A comb of tines that lifts bags swings about a level shaft, some 30° out and back, every few seconds. The shaft turns in two bought bearing units of 20 mm bore, centred 245 mm either side of its middle. Their inner rings end 263.3 mm out and grip by set screws. Three arms with 20 mm bores sit on it at −196, +130 and +196 mm, joined at their far ends by a bar. An air cylinder drives the arm at +130 and can push with 1,870 N square to the shaft if the comb jams. Dusty indoor air; 800 shafts a year.

The bearings settle the diameter at 20 mm, so the questions are whether that is strong enough and how little work the shaft needs. If it alone took the jam load, the moment at the driven arm would be 1,870 x 115 x 375 / 490 = 165 N m, or 210 MPa. That is below the 225 MPa yield of S235 at this thickness, and the welded arms and their bar take a share.

S235 also welds without preheating, which a harder shaft steel would need, and the arms are welded straight on to it. Bright bar already has the size and surface that the bearings want. So the part is sawn to 540 mm and left plain, without shoulders, grooves or flats. It stands 6.7 mm proud of each inner ring, so the rings sit on it over their full length. The comb is coated after welding with the journals masked.

The model, in FreeCAD:

```python
"""Swing shaft."""

import FreeCAD as App
import Part
from FreeCAD import Vector

DECK_L = 540
SWING_D = 20

shaft = Part.makeCylinder(SWING_D / 2, DECK_L, Vector(-DECK_L / 2, 0, 0), Vector(1, 0, 0))

result = shaft
Part.show(result)
```
